We need the first reduction of a small tail gearbox in one piece: it takes a round belt and drives a gear wheel. Heights are from the gearbox floor.

The 1.5 mm belt runs at height 4 from a motor pulley 7 mm across at the cord's middle. The motor turns at 6,000 rpm and this shaft should turn at about 1,470.

The driven wheel has 60 teeth, module 0.5, 20°, profile shift -0.3, in nylon. Its teeth lie between heights 7 and 10.5, and its axis is 17.9 mm away. Round that axis stand a bearing post and a hub, up to 4.7 mm across, at belt height. The wheel should turn five times slower.

The part sits fast on a 2 mm knurled steel shaft, whose lower bearing ends at height 1. The worst torque is 25 N mm. It runs greased, but the belt must stay dry. 20,000 a year.

6,000 to 1,470 rpm asks for about 4.07:1, so the cord runs at 28.5 mm diameter. The flanges are 30 mm across. That leaves about 0.5 mm to the post beside them, so the pulley could hardly be larger.

The 5:1 step needs 12 teeth. A profile shift of +0.3 matches the wheel and thickens their roots. The teeth run from height 5.8 to 11.5, past the wheel's face at both ends, so end play never shortens the contact. At 25 N mm they carry 25 / 3 = 8 N.

Acetal runs well against the nylon wheel. Moulding makes pulley and pinion in one, with two slides for the groove. The pulley is hollowed from below to a 1.5 mm web, which keeps the rim and web near one thickness. The bore is 1.94 mm for a press on the knurled shaft, with a chamfer to start it. The hub ends 0.2 mm above the bearing.

CAD program (OpenSCAD, mm):

```openscad
// Pulley pinion.

$fn = 180;
eps = 0.01;

DRAFT = 1;

FIRST_MODULE = 0.5;
PRESSURE = 20;
SHIFT = 0.3;
DEDENDUM = 1.35;
FIRST_PINION = 12;
PINION_THIN = 0.05;  // backlash taken off the teeth
BELT = 1.5;
LARGE_PULLEY = 28.5;
FIRST_ANGLE = 200;
SHAFT = 2;
PRESS = 0.06;  // every pressed hub also sits on a knurl or on ridges 0.15 to 0.2 over the pin's diameter; these are drawn plain
BELT_Z = 4;
PULLEY_T = 3.6;
WHEEL_TOP = 10.5;
WEB = 1.5;

low = BELT_Z - PULLEY_T / 2;
high = BELT_Z + PULLEY_T / 2;

function polar(radius, angle) = radius * [cos(angle), sin(angle)];

// Involute angle, in degrees, at a pressure angle
function involute(angle) = tan(angle) * 180 / PI - angle;

// Centre of the circle through three points
function arc_centre(a, b, c) =
    let (d = 2 * (a.x * (b.y - c.y) + b.x * (c.y - a.y) + c.x * (a.y - b.y)))
    [(a * a) * (b.y - c.y) + (b * b) * (c.y - a.y) + (c * c) * (a.y - b.y),
     (a * a) * (c.x - b.x) + (b * b) * (a.x - c.x) + (c * c) * (b.x - a.x)] / d;

// Points of the arc from a through b to c, above its centre
function arc(a, b, c, steps = 12) =
    let (m = arc_centre(a, b, c),
         from = atan2(a.y - m.y, a.x - m.x),
         to = atan2(c.y - m.y, c.x - m.x))
    [for (i = [0 : steps]) m + polar(norm(a - m), from + (to - from) * i / steps)];

function turned(p, angle) =
    [p.x * cos(angle) - p.y * sin(angle), p.x * sin(angle) + p.y * cos(angle)];

// A drafted round core pin: d across at its tip, wider at its root below.
module post(d, tip, root, draft) {
    grow = (tip - root) * tan(draft);
    translate([0, 0, root])
        cylinder(h = tip - root, r1 = d / 2 + grow, r2 = d / 2);
}

module rod(d, z0, z1) {
    translate([0, 0, z0])
        cylinder(h = z1 - z0, d = d);
}

// The chamfer at a bore's mouth; the bore runs up from there.
module lead_in(d, mouth, size = 0.3) {
    translate([0, 0, mouth - eps])
        cylinder(h = size + 0.1 + eps, r1 = d / 2 + size + eps, r2 = d / 2 - 0.1);
}

// Involute teeth, with parallel feet below the base circle; one points toward turn.
module gear_outline(module_size, teeth, shift, turn) {
    pitch = module_size * teeth / 2;
    base = pitch * cos(PRESSURE);
    tip = pitch + module_size * (1 + shift);
    root = pitch - module_size * (DEDENDUM - shift);
    thick = module_size * (PI / 2 + 2 * shift * tan(PRESSURE)) - PINION_THIN;
    half = thick / (2 * pitch) * 180 / PI + involute(PRESSURE);
    flank = [for (r = [base, (base + tip) / 2, tip])
        polar(r, half - involute(acos(min(1, base / r))))];
    foot = asin(flank[0].y / root);

    fall = concat([polar(root, foot)], arc(flank[0], flank[1], flank[2]));
    last = len(fall) - 1;
    tooth = concat(
        [for (p = fall) [p.x, -p.y]],
        [for (i = [last : -1 : 0]) fall[i]]
    );
    polygon([for (k = [0 : teeth - 1], p = tooth) turned(p, turn + 360 * k / teeth)]);
}

// The round groove of a pulley, open to the rim.
module groove(cord_d) {
    hull()
        for (x = [0, BELT])
            translate([cord_d / 2 + 0.1 + x, BELT_Z])
                circle(r = BELT / 2 + 0.1, $fn = 64);
}

module pulley() {
    difference() {
        rotate_extrude()
            difference() {
                translate([0, low])
                    square([(LARGE_PULLEY + BELT) / 2, PULLEY_T]);
                groove(LARGE_PULLEY);
            }
        post(LARGE_PULLEY - 5, high - WEB, low - eps, DRAFT);
    }
}

difference() {
    union() {
        pulley();
        rod(5, low - 1, high - WEB / 2);
        translate([0, 0, high - WEB / 2])
            linear_extrude(height = WHEEL_TOP + 1 - high + WEB / 2)
                gear_outline(FIRST_MODULE, FIRST_PINION, SHIFT, FIRST_ANGLE - 180);
    }
    rod(SHAFT - PRESS, 0, 20);
    lead_in(SHAFT, low - 1);
}
```
